This part joins two folding propeller blades to the top of a drone's motor. Quantity: 2,000 a year.

Datum: the rotor's axis, on the motor's flat top, which is 90 mm across. The motor offers a 15.9 mm round pilot, 3 mm high, and four M3 threads on a 30 mm circle, at 45° to the line of the blades.

The blades pivot 30 mm either side of the axis. Each root is 6 mm thick and lies on a 0.5 mm washer of 22 mm diameter. An M5 bolt clamps each pivot from above and needs a thread here. A strap joins the two pivots above the roots. The blades swing 140° either way, and their trailing edges hang 11 mm below the roots' mid-plane; they mustn't touch the motor.

At 3,840 rpm each blade pulls outward with 2.0 kN. The rotor lifts 156 N and takes 6.6 N m.

The two blades pull against each other, so the hub is a straight bar between the pivots, 22 mm wide, with a 40 mm disc in the middle for the motor's screws. It is milled from flat bar in 6061-T6: the bore and both pivots come from one set-up, which keeps the propeller centred.

The height follows from the folded blade. Pads 11 mm high put the root's mid-plane at 11 + 0.5 + 3 = 14.5 mm, so a trailing edge that hangs 11 mm passes 3.5 mm above the motor. Between the pads the bar is only 4 mm thick, to save weight and leave room for the screw heads.

Each pad is 22 mm across, to support the whole washer, and is tapped M5 right through. The strap above shares the blades' pull and keeps the pads from tilting.

The 16 mm bore centres on the pilot. Four 3.4 mm holes take the M3 screws, which each carry 39 N of lift and 110 N from the torque.

The model, in build123d:

```python
"""Propeller hub."""

import math
from build123d import *

SHAFT_HEAD_D = 16
HUB_W, HUB_BASE, HUB_H, HUB_PAD_D, HUB_DISC_D, HUB_PCD, PIVOT_R = 22, 4, 11, 22, 40, 30, 30
CLEAR = {3: 3.4, 4: 4.5, 5: 5.5}
UP = (Align.CENTER, Align.CENTER, Align.MIN)
CUT = Mode.SUBTRACT


def circle_of(d, count, start=45):
    return [(d / 2 * math.cos(a), d / 2 * math.sin(a)) for a in (math.radians(start + 360 * k / count) for k in range(count))]


def holes(d, points, low=-50, high=50):
    with Locations(*((x, y, low) for x, y in points)):
        Cylinder(d / 2, high - low, align=UP, mode=CUT)


PIVOTS = [(PIVOT_R, 0), (-PIVOT_R, 0)]

with BuildPart() as part:
    with BuildSketch() as plan:
        SlotCenterToCenter(2 * PIVOT_R, HUB_W)
        Circle(HUB_DISC_D / 2)
        fillet(plan.vertices().filter_by(lambda v: abs(v.X) < PIVOT_R - 1 and abs(v.Y) > 1), 6)
    extrude(amount=HUB_BASE)
    with Locations(*PIVOTS):
        Cylinder(HUB_PAD_D / 2, HUB_H, align=UP)
    holes(SHAFT_HEAD_D, [(0, 0)])
    holes(CLEAR[3], circle_of(HUB_PCD, 4))
    holes(5, PIVOTS)

result = part.part
```
